This lid shuts the battery bay under a toy aircraft. Owners open it at every charge, but children must not manage it without a tool.

Origin on the floor below the craft's centre, x aft, z up; mm.

- The bay's rim lies at z 8.4. Its side walls stand at y ±10.4 to ±11.2, and its rear wall ends at x 28.9.
- The front wall, x -25.4 to -24.6, reaches down past the lid. It has two slots, 3.8 wide, at y ±6.6, open from z 7.3 upward.
- An M2 nut sits in a boss, Ø6.4, at x 32, y 0. The screw is M2 × 4.
- The cell's underside is at z 9.45. A self-adhesive pad, 30 × 14 × 1.5, stuck to the lid, presses on it.
- A belly landing may load the lid with 47 N. Nothing may hang below z 4.5.

The lid must stay flat against the pad and hold an adhesive. ABS is stiffer than PP and bonds better, so I mould a closed ABS plate, 1 mm thick.

Two tabs at the front pass through the slots and reach 1.1 mm beyond the wall. Their corners are cut off and their lower edge is bevelled, so they find the slots by feel. At the rear an ear follows the boss, with a 2.4 mm hole for the screw. One screw is enough, and it cannot be turned by fingers.

On the inside, two bevelled lips run from x 0 to 24 and centre the plate between the side walls. The pad is squeezed from 1.5 to 1.05 mm and keeps the cell from rattling.

Underneath, two runners reach down to z 5.5, with ramps at both ends so that they slide over edges. Their flats are 45 mm long and 1 mm wide, so 47 N presses on them with about 0.5 MPa.

CAD program (FreeCAD, mm):

```python
"""Battery door. A closed plate on two runners. Its pointed tabs find the slots of the front wall, and its bevelled lips centre it on the rim."""

import FreeCAD as App
import Part
from FreeCAD import Vector

CASE_X = 25.5
BAY_X = (-CASE_X, 29)
BAY_HALF = 10.3
BAY_WALL = 1
BAY_Z = 8.4
DOOR_T, DOOR_PLAY, DOOR_LIP_X, DOOR_LIP_H, TAB_Y, TAB_W, TAB_L = 1, 0.2, (0, 24), 0.8, 6.6, 3.4, 2.2
RUNNER_Y, RUNNER_W, RUNNER_Z, RUNNER_RAMP = 8, 1, 5.5, 4
LOCK_X = 32
LOCK_D = 6.6
LOCK_HOLE = 2.4


def both_sides(*shapes):
    return [s for shape in shapes for s in (shape, shape.mirror(Vector(0, 0, 0), Vector(0, 1, 0)))]


def plate(outline, half, place):
    """An outline (x, z), half wide to each side."""
    points = [place.multVec(Vector(x, -half, z)) for x, z in outline]
    face = Part.Face(Part.makePolygon(points + points[:1]))
    return face.extrude(place.Rotation.multVec(Vector(0, 2 * half, 0)))


DOOR_Z = BAY_Z - DOOR_T
DOOR_FRONT = BAY_X[0] + BAY_WALL + DOOR_PLAY

side, tip, aft = BAY_HALF + BAY_WALL - 0.1, DOOR_FRONT - TAB_L, BAY_X[1]
part = Part.makeBox(aft - DOOR_FRONT, 2 * side, DOOR_T, Vector(DOOR_FRONT, -side, DOOR_Z))
part = part.makeFillet(0.7, [e for e in part.Edges if e.BoundBox.ZLength > DOOR_T / 2])

lock_r = LOCK_D / 2
lock_end = Part.Arc(Vector(LOCK_X, -lock_r, DOOR_Z), Vector(LOCK_X + lock_r, 0, DOOR_Z), Vector(LOCK_X, lock_r, DOOR_Z))
lock_sides = Part.makePolygon([
    Vector(LOCK_X, lock_r, DOOR_Z),
    Vector(LOCK_X - 4, lock_r, DOOR_Z),
    Vector(LOCK_X - 4, -lock_r, DOOR_Z),
    Vector(LOCK_X, -lock_r, DOOR_Z),
])
lock = Part.Face(Part.Wire([lock_end.toShape()] + lock_sides.Edges)).extrude(Vector(0, 0, DOOR_T))

tab_outline = [(DOOR_FRONT, -TAB_W / 2), (DOOR_FRONT, TAB_W / 2), (tip + 1, TAB_W / 2), (tip, TAB_W / 2 - 1), (tip, 1 - TAB_W / 2), (tip + 1, -TAB_W / 2)]
tab_points = [Vector(x, TAB_Y + y, DOOR_Z) for x, y in tab_outline]
tab = Part.Face(Part.makePolygon(tab_points + tab_points[:1])).extrude(Vector(0, 0, DOOR_T))

part = part.multiFuse([lock] + both_sides(tab))
part = part.cut(Part.makeCylinder(LOCK_HOLE / 2, DOOR_T + 2, Vector(LOCK_X, 0, DOOR_Z - 1))).removeSplitter()
tip_edges = [e for e in part.Edges if abs(e.CenterOfMass.x - tip) < 0.01 and abs(e.CenterOfMass.z - DOOR_Z) < 0.01]
part = part.makeChamfer(0.4, tip_edges)

runner_place = App.Placement(Vector(0, RUNNER_Y, 0), App.Rotation())
runner = plate([(DOOR_FRONT + 0.5, DOOR_Z), (DOOR_FRONT + RUNNER_RAMP, RUNNER_Z), (aft - RUNNER_RAMP, RUNNER_Z), (aft - 0.5, DOOR_Z)], RUNNER_W / 2, runner_place)
(first, last), foot_y = DOOR_LIP_X, BAY_HALF - 0.1
lip_place = App.Placement(Vector((first + last) / 2, 0, 0), App.Rotation(Vector(0, 0, 1), 90))
lip = plate([(foot_y, BAY_Z), (foot_y - DOOR_LIP_H, BAY_Z + DOOR_LIP_H), (foot_y - DOOR_LIP_H - 0.5, BAY_Z + DOOR_LIP_H), (foot_y - DOOR_LIP_H - 0.5, BAY_Z)], (last - first) / 2, lip_place)

result = part.multiFuse(both_sides(runner, lip)).removeSplitter()
Part.show(result)
```
